Drives and battery units are held on the thin tubes of a rolling robot by split clamps. Design the loose half.

- The tube is 31.75 mm outside with a wall of only 0.9 mm, painted.
- The fixed half covers the other side of the tube. Its flat ears stop 0.5 mm short of the tube's centre plane, reach 26.5 mm either side of the axis and are 4.5 mm thick. Each has a through M3 thread, 23 mm from the axis.
- Each unit weighs up to 0.25 kg and hangs on two clamps. Landings jolt it at about 1,800 m/s², so one clamp sees about 225 N away from the tube.
- It must come off and go back on many times without marking the tube deeply.
- Indoor use; 180 a year.

A half ring with two ears is enough. It is milled from 6061 in one profile 8 mm wide, then drilled in a jig, so all 180 a year are alike and fit any fixed half.

The bore matches the tube at 31.75 mm, to spread the grip round the thin wall. The ring is 3.1 mm thick and the ears 4.5 mm, joined by 1.7 mm fillets that an end mill can leave. Its ears also stop 0.5 mm short of the centre plane. That leaves a 1 mm gap, so the screws squeeze the tube and not the ears.

M3 × 10 screws pass through 3.4 mm holes and fill the 4.5 mm threads opposite. At 0.25 N m each draws about 420 N (0.25 / (0.2 × 0.003)). The pair's 830 N stays well above the 225 N of a landing, and the low torque spares the ring and the tube's wall.

CAD program (build123d, mm):

```python
"""Clamp cap."""

from build123d import *

UP = (Align.CENTER, Align.CENTER, Align.MIN)
SIDES = (1, -1)
TUBE_D = 31.75
TUBE_R = TUBE_D / 2
M3_CLEAR = 3.4
CLAMP_W, CLAMP_R, CLAMP_EAR, CLAMP_EAR_T, CLAMP_SCREW_Y = 8, 19, 26.5, 4.5, 23
SPLIT = 0.5  # half the gap across which a clamp's screws draw; they are tightened to 0.25 N m, and the gap stays open
CLAMP_FILLET = 1.7
SADDLE_W = 38
TALL = dict(foot=46, clamp_x=25, length=160, aside=(0, 10.5, -10))  # for a tall fixed half; none of it shapes this cap
TALL["supply"] = (10, [(37, 18, 62), (24, 40, 56)], (0, 52, -2), [(0, 56, -29), (0, 48, -38)])


def clamp_section(foot=None):
    """A half clamp seen along the tube: a ring, or a block out to its foot."""
    with BuildSketch() as sketch:
        if foot:
            RectangleRounded(SADDLE_W, 2 * foot, 1)
        else:
            Circle(CLAMP_R)
        Rectangle(2 * CLAMP_EAR, 2 * (SPLIT + CLAMP_EAR_T))
        Circle(TUBE_R, mode=Mode.SUBTRACT)
        split(bisect_by=Plane.XZ.offset(-SPLIT), keep=Keep.BOTTOM)
        fillet([v for v in sketch.vertices() if abs(v.Y - SPLIT - CLAMP_EAR_T) < 0.01 and abs(v.X) < CLAMP_SCREW_Y], CLAMP_FILLET)
        if foot == TALL["foot"]:
            with Locations((0, (foot + CLAMP_R) / 2)):
                RectangleRounded(SADDLE_W / 2, foot - CLAMP_R - 8, 3, mode=Mode.SUBTRACT)
    return sketch.sketch


section = clamp_section()
with BuildPart() as part:
    extrude(Plane.YZ * section, CLAMP_W / 2, both=True)
    with Locations(*[(0, side * CLAMP_SCREW_Y) for side in SIDES]):
        Cylinder(M3_CLEAR / 2, CLAMP_R, align=UP, mode=Mode.SUBTRACT)

result = part.part
```
